Each prop leg of a folding solar panel swings on a joint at its top, between the cloth on the panel's back and the leg's own cloth sleeve. Taking the turning line as datum, the panel offers at least 50 mm of bare cloth above it; the leg, 76 mm wide and 2.5 mm thick, begins 4 mm below it, and the aluminium core in its sleeve 9 mm below it. The leg lies flat against the panel for carrying and swings out 60 degrees, where a separate strap stops it; in a 10 m/s wind it pushes up toward the joint with 30 N. The joint must add almost no thickness, bear rain, grit and frost, and is needed 60,000 times a year.

A pinned hinge would add thickness and collect grit, so the joint is a strip of coated 600D polyester, 0.5 mm thick and as wide as the leg, 76 mm. That width also keeps the leg from twisting.

The strip reaches 30 mm up the panel from the crease. On the other side it crosses the 4 mm gap and laps the leg by 30 mm. Both laps leave room for more than one row of stitches.

It is cut, then creased hot to 60 degrees with an inside radius of 1 mm, and lies straight when the leg is stowed. Cloth cannot push: under load the leg can settle through the 4 mm gap, and by up to 5 mm more as the sleeve's soft top crumples, until its core bears through the cloth on the panel's back, so the hinge locates the leg and the panel takes the thrust.

CAD program (CadQuery, mm):

```python
"""Leg hinge."""

from math import cos, radians, sin, tan
import cadquery as cq

CLOTH = 0.5
CREASE_R = 1
LEG_ANGLE = 60
LEG_W, LEG_START, HINGE_TAB = 76, 4, 30


def down_leg(distance):
    """A point on the strip's centre line along the leg, from the crease."""
    return -distance * cos(radians(LEG_ANGLE)), -distance * sin(radians(LEG_ANGLE))


thickness = CLOTH
width = LEG_W
radius = CREASE_R

# Distance from the crease to each end of the bend
bend = (radius + thickness / 2) * tan(radians(LEG_ANGLE / 2))

centre = (
    cq.Workplane("YZ")
    .moveTo(HINGE_TAB, 0)
    .lineTo(bend, 0)
    .tangentArcPoint(down_leg(bend), relative=False)
    .lineTo(*down_leg(LEG_START + HINGE_TAB))
    .wire()
)

result = (
    cq.Workplane("XZ", origin=(0, HINGE_TAB, 0))
    .rect(width, thickness)
    .sweep(centre)
)
```
